This gear takes the drive for a toy rover's display round a corner, from a pinion turning at 510 rpm on a horizontal shaft to an upright gear that must turn at 65 rpm. It runs dry on a 2 mm steel shaft between fixed bosses 8.8 mm apart; from the first boss, the driving pinion (10 teeth, module 0.5, shifted out by 0.3 module, 9.5 mm away) covers the first 3.4 mm, and the upright gear's 28 downward crown teeth lie at 6.9 to 8.0 mm, their pitch plane 2.75 mm above the shaft's axis. If a child holds the display still, the gear sees 5.9 mN·m; 100,000 are made a year.

From 510 to 65 rpm is 7.84, or 2.8 twice. So 28 teeth take the drive in, and 10 teeth pass it to the crown's 28. The wheel fits the 9.5 mm centres with its profile shifted in by 0.3 module.

The small teeth run the whole 8.5 mm length. That carries them past the far edge of the crown's teeth and leaves 0.15 mm of float at each boss. Shifted out by 0.3 module, they have their middle line at a radius of 2.65 mm, 0.1 mm short of the crown's pitch plane; they still drive it at their pitch radius of 2.5 mm.

Holding the display puts about 2.4 N on them (5.9 / 2.5). Acetal takes that and runs dry on steel in a 2.2 mm bore. The bore opens to 2.6 mm over the first 1.2 mm. The gear is moulded with all teeth in one half, and its gate lies in a 0.4 mm pocket in the back.

CAD program (CadQuery, mm):

```python
"""Transfer gear. z runs along the shaft from the gear's back, which lies 0.15 mm from the first boss."""

from math import acos, cos, degrees, pi, radians, sin, tan
import cadquery as cq

WALL = 1.2
PLAY = 0.2  # running fit on the shaft, on the diameter
GATE_POCKET = 0.4  # gates on faces that run or pass close are sunk so deep, at the radii that follow
FINE_GATE = 2.6
FINE = 0.5
PRESSURE_ANGLE = 20
LARGE_TEETH = 28
SMALL_TEETH = 10
FINE_FACE = 1.2
SHIFT = 0.3  # profile shift, in modules: out on the 10 teeth, in on the 28
SHAFT_D = 2
TRANSFER_L = 8.5


def polar(r, angle):
    return r * cos(radians(angle)), r * sin(radians(angle))


def involute(teeth, module, addendum, dedendum, shift):
    """A spur gear's outline, with a tooth on +x."""
    thinning = 0.1 * module
    pitch = module * teeth / 2
    base, root, tip = pitch * cos(radians(PRESSURE_ANGLE)), pitch + (shift - dedendum) * module, pitch + (shift + addendum) * module
    thick = module * (pi / 2 + 2 * shift * tan(radians(PRESSURE_ANGLE))) - thinning
    mid = (base + tip) / 2

    def roll(r):
        a = acos(min(base / r, 1))
        return tan(a) - a

    def at(r, k, flank):
        half = degrees(thick / (2 * pitch) + roll(pitch) - roll(r))
        return polar(r, 360 * k / teeth + flank * half)

    wire = cq.Workplane("XY").moveTo(*at(root, 0, -1))
    for k in range(teeth):
        if k > 0:
            wire = wire.lineTo(*at(root, k, -1))
        wire = (
            wire.lineTo(*at(base, k, -1))
            .threePointArc(at(mid, k, -1), at(tip, k, -1))
            .lineTo(*at(tip, k, 1))
            .threePointArc(at(mid, k, 1), at(base, k, 1))
            .lineTo(*at(root, k, 1))
        )
    return wire.close()


def fine_pinion():
    return involute(SMALL_TEETH, FINE, addendum=1, dedendum=1.3, shift=SHIFT)


def fine_wheel():
    return involute(LARGE_TEETH, FINE, addendum=1.1, dedendum=1.25, shift=-SHIFT)


gear = (
    fine_wheel().extrude(FINE_FACE)
    .union(fine_pinion().extrude(TRANSFER_L))
    .cut(cq.Workplane("XY").circle(1.3).extrude(WALL))
    .cut(cq.Workplane("XY").circle((SHAFT_D + PLAY) / 2).extrude(TRANSFER_L))
    .cut(cq.Workplane("XY").center(FINE_GATE, 0).circle(0.6).extrude(GATE_POCKET))
)

result = gear
```
